A cover on a robot's elbow protects motor plugs from dust and splashes. Something must seal the joint between the painted cover and the machined casting, and survive the cover being removed for repairs.

In mm, x forward and z up from the elbow's axis:

- Cover, 2 mm steel sheet: x 18 to 165, z 86 to 227, corner radius 13.
- Opening in the casting: x 33 to 151, z 100 to 213, corner radius 12. Leads pass through it and must not be rubbed.
- M4 screws at (28, 95), (28, 145), (28, 218), (156, 95), (156, 218), (80, 93).
- Gap when the screws are drawn down: 1.3.
- The seal should not show beyond the cover.
- 800 a year.

The cover is thin and held by only six screws, so the seal must close at low pressure. Closed-cell foam does that where solid rubber would bow the sheet between screws. At 2 mm free thickness, the 1.3 mm gap squeezes it by 35%.

One stroke of a steel-rule die cuts outline, window and holes together. The outline stays 0.5 mm inside the cover's edge, so the foam is hidden. The window matches the casting's opening, and no lip hangs into the leads.

The screw holes are 4.5 mm and lie within the band. Outside every hole at least 4.2 mm of unbroken foam remains, at the screw at (80, 93). Water that gets in past a screw's head still meets at least 2.7 mm of foam before the opening.

CAD program (CadQuery, mm):

```python
"""Elbow side gasket, drawn flat on z = 0: x is the brief's x, and y is the brief's z."""

import cadquery as cq

GASKET_T = 2
CLEAR = {3: 3.4, 4: 4.5, 5: 5.5, 6: 6.6, 8: 9, 10: 11, 12: 13.5, 14: 15.5}


def grid(across, along):
    return [(a, b) for a in across for b in along]


ELBOW_LID, ELBOW_WINDOW = (18, 165, 86, 227, 13), (33, 151, 100, 213, 12)
ELBOW_SPOTS = grid((28, 156), (95, 218)) + [(28, 145), (80, 93)]


def rounded_plate(a0, a1, b0, b1, r, inset=0.0):
    """A plate of the gasket's thickness with rounded corners, its outline moved in by inset."""
    return (
        cq.Workplane("XY")
        .center((a0 + a1) / 2, (b0 + b1) / 2)
        .rect(a1 - a0 - 2 * inset, b1 - b0 - 2 * inset)
        .extrude(GASKET_T)
        .edges("|Z")
        .fillet(r - inset)
    )


holes = cq.Workplane("XY").pushPoints(ELBOW_SPOTS).circle(CLEAR[4] / 2).extrude(GASKET_T)

result = rounded_plate(*ELBOW_LID, inset=0.5).cut(rounded_plate(*ELBOW_WINDOW)).cut(holes)
```
